Inside an oil-filled 10 kV transformer, thin high-voltage leads climb past the steel clamps of the core and must be held at least 32 mm from that steel, with oil at up to 85 °C and a 75 kV impulse test. One guide lies on the upper flange and one inside the channel on the lower flange of each of two clamps, 2,000 a year in all; the datum is the flanges' row of holes, where two M12 hangers 210 mm apart pass the upper flange and two M8 bolts 126 mm apart the lower one. The flange's edge is 19 mm outside that row, the channel's inner bend ends 19 mm inside it, and the tank's collar, through which all this is lowered, is 87 mm outside; up to six leads pass each guide, and each needs a 4 mm hole.

Distance from steel is the whole task, so the guide is a flat board that overhangs the flange. Laminated pressboard insulates in hot oil. It is drilled and routed, because a laser would leave a charred edge along which a discharge could track.

The six lead holes lie 55 mm outside the datum row, or 36 mm past the flange's edge. Less half of a 4 mm hole, that leaves 34 mm while the holes of board and flange are in line. The board ends 13 mm further out and stays 19 mm clear of the tank's collar. In place, the leads stay below the collar, beside the tank's wall 91.5 mm outside the row, and keep 33 mm from it even if the board slips 1.5 mm outward.

The 2 mm beyond the required 32 mm are there for slip. The flange's holes are as wide as the board's, so the board can slip 1.5 mm toward the steel on the hangers and 1 mm on the M8 bolts. Lead holes at 53 mm from the datum row would then leave only 30.5 mm and 31 mm; at 55 mm, at least 32.5 mm remains.

Its inner edge is 17 mm inside the row, so it lies flat in the channel, 2 mm clear of the bend.

Every board has both pairs of fixing holes, 13.5 mm for the hangers and 9 mm for the M8 bolts. Either pair is idle at one level, but one part then serves all four places. It measures 250 x 85 x 12 mm, with the lead holes at 24 mm pitch.

CAD program (CadQuery, mm):

```python
"""Lead rail. One on each flange of the upper yoke clamps keeps the HV leads 32 from earthed steel, even when it slips 1.5 on the hangers.

Y is measured from the core's middle, so the datum row of holes lies at Y = 102; Z = 0 is the underside.
"""

import cadquery as cq

CLEAR = {3: 3.4, 4: 4.5, 6: 6.6, 8: 9, 10: 11, 12: 13.5, 16: 18}
HANGER_X = 105
ROD_Y = 102
RAIL_L, RAIL_Y0, RAIL_Y1, RAIL_T = 250, 85, 170, 12
RAIL_HOLE, RAIL_HOLE_Y, RAIL_PITCH, RAIL_BOLT_X = 4, 157, 24, 63
TAP_CONTACTS = 6
BOTH = (-1, 1)

rail = (
    cq.Workplane("XY", origin=(0, RAIL_Y0, 0))
    .box(RAIL_L, RAIL_Y1 - RAIL_Y0, RAIL_T, centered=(True, False, False))
    .edges("|Z")
    .fillet(6)
)

for x, d in ((HANGER_X, 12), (RAIL_BOLT_X, 8)):
    rail = rail.cut(
        cq.Workplane("XY")
        .pushPoints([(s * x, ROD_Y) for s in BOTH])
        .circle(CLEAR[d] / 2)
        .extrude(RAIL_T)
    )

result = rail.cut(
    cq.Workplane("XY", origin=(0, RAIL_HOLE_Y, 0))
    .rarray(RAIL_PITCH, 1, TAP_CONTACTS, 1)
    .circle(RAIL_HOLE / 2)
    .extrude(RAIL_T)
)
```
